- An adjustable stop that ends a grinding wheel's feed, and so sets the work's thickness. It is turned by hand and must be readable in steps of 0.02 mm or finer, over 10 mm.
- It rides with the wheel's quill, and its tip meets a flat cast-iron anvil. All distances are from the anvil, along the screw, at the zero setting.
- Post with thread M8 x 0.5: from 23 to 53 mm. A soft pad clamps the thread there.
- Fixed index beside the screw: from 53 to 78 mm, its edge 11.5 mm from the axis.
- Setting moves the screw up to 10 mm toward the anvil, through the post.
- Room: 14 mm below the axis; an oil cup stands 141 mm back.
- The tip takes up to 220 N.
- Oily hands, some grit. 20 a year.

One turn of the given thread moves the tip 0.5 mm. Fifty ticks round the thimble make each 0.5 / 50 = 0.01 mm, twice as fine as asked. On a 21 mm thimble they lie 21 x 3.14 / 50 = 1.3 mm apart, so the eye can separate them. Ticks all alike would have to be counted from an unmarked zero, so every tenth one is 8 mm long, where the others are 5 mm, and these are numbered from 0 to 40. Each figure stands just above its tick, so the index doesn't hide it when that tick is read at the index's upper edge.

The ticks alone can't tell the 20 turns apart, and a reading could be 0.5 mm out. The thimble's front edge counts the turns. It is broken by only 0.1 mm, because a chamfer of 0.5 mm would show two edges just one turn apart. The index belongs to the post, whose designer is asked for 21 lines on it, 0.5 mm apart from 58 to 68 mm, with the whole millimetres longer and 0, 5 and 10 numbered, 0 being at 68 mm. These lines must be marked out with the screw in its post and the 0 tick at the index's upper edge, so that the front edge meets a line at each full turn; otherwise it can cross one in mid-turn, and the reading can still be 0.5 mm out. Screw and post then stay together as a pair.

The thimble begins 68 mm from the tip, 15 mm behind the post. After the full 10 mm of setting, 5 mm is still free and the ticks are still beside the index. The grip behind it is 22 mm across and 22 mm long; it passes beside the index with 0.5 mm to spare. The grip's end has a shallow recess. Oily fingers would slip on a smooth grip, so it has a straight knurl of 1 mm pitch along its length, 0.4 mm deep. Rolling raises the crests, so the grip is first turned to 21.6 mm; the finished knurl is no more than 22 mm across, to keep the 0.5 mm beside the index.

The thread is long enough to fill the post at every setting. In front of it is a plain 7 mm nose, so a bruised tip can't spoil the thread. Its flat end is 6 mm across: 220 N / 28 mm² = 8 N/mm², little for C45.

Turning and threading on a centre keeps thimble and thread concentric. The ticks and figures are engraved afterwards.

The part in FreeCAD (millimetres):

```python
"""Micrometer screw."""

import FreeCAD as App
import Part
from FreeCAD import Vector

Z = Vector(0, 0, 1)
THIMBLE = (21, 68)
TICKS = 50
MICROMETER_PITCH = 0.5
KNURL = 69  # grooves, 1 mm apart round the grip
FIGURES = {  # strokes from (u, v) to (u, v), on a grid 1 wide and 2 high
    "0": [(0, 0, 1, 0), (0, 2, 1, 2), (0, 0, 0, 2), (1, 0, 1, 2)],
    "1": [(1, 0, 1, 2)],
    "2": [(0, 0, 1, 0), (0, 1, 1, 1), (0, 2, 1, 2), (0, 0, 0, 1), (1, 1, 1, 2)],
    "3": [(0, 0, 1, 0), (0, 1, 1, 1), (0, 2, 1, 2), (1, 0, 1, 2)],
    "4": [(0, 1, 1, 1), (0, 1, 0, 2), (1, 0, 1, 2)],
}


def lathe(profile):
    """Revolves corners (r, z) about z."""
    points = [Vector(r, 0, z) for r, z in profile]
    return Part.Face(Part.makePolygon(points + points[:1])).revolve(Vector(0, 0, 0), Z, 360)


d, start = THIMBLE
root = 8 - 1.6 * MICROMETER_PITCH
edge = 0.5

screw = lathe([
    (0, 0),
    (7 / 2 - edge, 0),
    (7 / 2, edge),
    (7 / 2, 6),
    (8 / 2, 6),
    (8 / 2, start - 1.5),
    (root / 2, start - 1.5),
    (root / 2, start),
    (d / 2 - 0.1, start),  # nearly sharp, for this edge counts the turns
    (d / 2, start + 0.1),
    (d / 2, 82),
    (22 / 2, 82),
    (22 / 2, 104 - edge),
    (22 / 2 - edge, 104),
    (0, 104),
])
screw = screw.cut(Part.makeCylinder(15 / 2, 6, Vector(0, 0, 104), -Z))

# A box on its edge cuts each groove of the knurl, 0.4 deep; the crests stay at 22
groove = Part.makeBox(0.64, 0.64, 24, Vector(22 / 2 - 0.4, 0, 81)).rotated(Vector(22 / 2 - 0.4, 0, 0), Z, -45)
screw = screw.cut([groove.rotated(Vector(0, 0, 0), Z, 360 * k / KNURL) for k in range(KNURL)])

ticks = [
    Part.makeBox(d / 2 + 0.2, 0.3, 6 if k % 10 else 9, Vector(d / 2 - 0.2, -0.15, start - 1)).rotated(Vector(0, 0, 0), Z, 360 * k / TICKS)
    for k in range(TICKS)
]
screw = screw.cut(ticks)  # 0.01 a tick; from the front edge every tenth is 8 long, the others 5

# The figures read toward the tip, and rise as the screw goes in; column 0 holds the units
figures = [
    Part.makeBox(
        1, 1.25 * (v1 - v0) + 0.3, 1.6 * (u1 - u0) + 0.3,
        Vector(d / 2 - 0.2, 1.25 * (v0 - 1) - 0.15, start + 6.35 + 2.4 * column + 1.6 * (1 - u1)),
    ).rotated(Vector(0, 0, 0), Z, 360 * (k + 1.5) / TICKS)
    for k in range(0, TICKS, 10)
    for column, figure in enumerate(reversed(str(k)))
    for u0, v0, u1, v1 in FIGURES[figure]
]
screw = screw.cut(figures)

result = screw
Part.show(result)
```
